This shaft carries the steered drive wheel of a floor scrubber and turns it 92° each way. Heights are from the underside of the lower bearing, 312 mm above the floor. Two 40 × 68 × 15 mm ball bearings sit at 0 to 15 and 68 to 83 mm, with a spacer between their inner rings. Below, the shaft is welded into a 40.5 mm hole in the fork's 12 mm plate, whose top is at −8 mm. Above, a gear with a 35 mm bore stands from 83 to 108 mm, driven by a 10 × 8 × 20 mm key and held by a 1.5 mm circlip. Four motor leads pass down the middle, through bushes for a 22 mm hole at each end. The tyre pushes sideways at the floor with 1.28 kN and upward with about 2 kN; peak steering torque is 120 N m. We need 200 a year.

The worst load is the tyre's push at the floor: 1.28 kN × 320 mm = 410 N m at the lower bearing's middle. A 40 mm journal with a 22 mm bore has a section modulus of 5,700 mm³, so it works at 72 MPa. S355 bar covers that well and welds to the fork.

All diameters are turned on one axis, 135 mm long overall. A 48 mm collar, 8 mm high, separates fork and bearing. It bears on the inner ring, so the circlip at the top holds bearings, spacer and gear in one stack. The gear seat steps down to 34.95 mm, which lets the bearings pass over it.

The keyway is milled 5 mm deep. At 120 N m the key's 10 mm of straight flank presses with about 160 MPa. Only 1.5 mm of steel is left between keyway and bore, so the bore stays at the 22 mm that the bushes need.

The model, in build123d:

```python
"""Steering shaft; z is the height above the floor, so the brief's heights start at z = 312."""

from functools import cache
from build123d import *

FORK_T = 12
FORK_Z = 292
BLOCK_Z = (312, 395)
STEER_BEARING = (40, 68, 15)  # 6008
CIRCLIP_GROOVE = 1.85
GEAR_Z = (402, 420)
GEAR_BORE = 35
SHAFT_BORE = 22
GEAR_KEY = (10, 8, 5, 3.3)
ON = (Align.CENTER, Align.CENTER, Align.MIN)
CUT = Mode.SUBTRACT


def outline(corners, plane=Plane.XY, inset=0.0):
    """A polygon of (u, v) or (u, v, corner radius), on a plane."""
    with BuildSketch() as flat:
        Polygon(*[c[:2] for c in corners], align=None)
        for c in corners:
            if len(c) > 2 and c[2]:
                fillet(flat.vertices().sort_by_distance((*c[:2], 0))[0], c[2])
        if inset:
            offset(amount=-inset, kind=Kind.INTERSECTION)
    face = flat.face()
    return plane * (face if face.normal_at().Z > 0 else -face)


def turned(profile):
    """The section of a round piece, from (radius, z) corners."""
    return outline(profile, Plane.XZ)


def tube(outside, bore, length):
    with BuildPart() as piece:
        Cylinder(outside / 2, length, align=ON)
        Hole(bore / 2)
    return piece.part


def shaft_profile():
    journal, seat = STEER_BEARING[0] / 2, GEAR_BORE / 2 - 0.025
    return [(journal, FORK_Z), (journal, FORK_Z + FORK_T), (journal + 4, FORK_Z + FORK_T), (journal + 4, BLOCK_Z[0]), (journal, BLOCK_Z[0]), (journal, BLOCK_Z[1] - 1.5),
            (journal - 1, BLOCK_Z[1] - 0.5), (seat, BLOCK_Z[1] - 0.5), (seat, GEAR_Z[1] + 6), (seat - 1, GEAR_Z[1] + 7)]


@cache
def make_steering_shaft():
    """Hollow, for the wheel drive's leads."""
    with BuildPart() as shaft:
        revolve(turned(shaft_profile() + [(SHAFT_BORE / 2, GEAR_Z[1] + 7), (SHAFT_BORE / 2, FORK_Z)]), Axis.Z)
        with Locations((0, 0, GEAR_Z[1])):
            add(tube(GEAR_BORE + 1, GEAR_BORE - 2, CIRCLIP_GROOVE), mode=CUT)  # for a DIN 471 circlip 35 x 1.5; 0.25 wider than the standard's 1.6
        extrude(key_outline(), 10, mode=CUT)
    return shaft.part


def key_outline():
    with BuildSketch(Plane.YZ.offset(GEAR_BORE / 2 - GEAR_KEY[2])) as key:
        with Locations((0, GEAR_Z[1] - 12)):
            SlotOverall(20, GEAR_KEY[0], rotation=90)
    return key.sketch


result = make_steering_shaft()
```
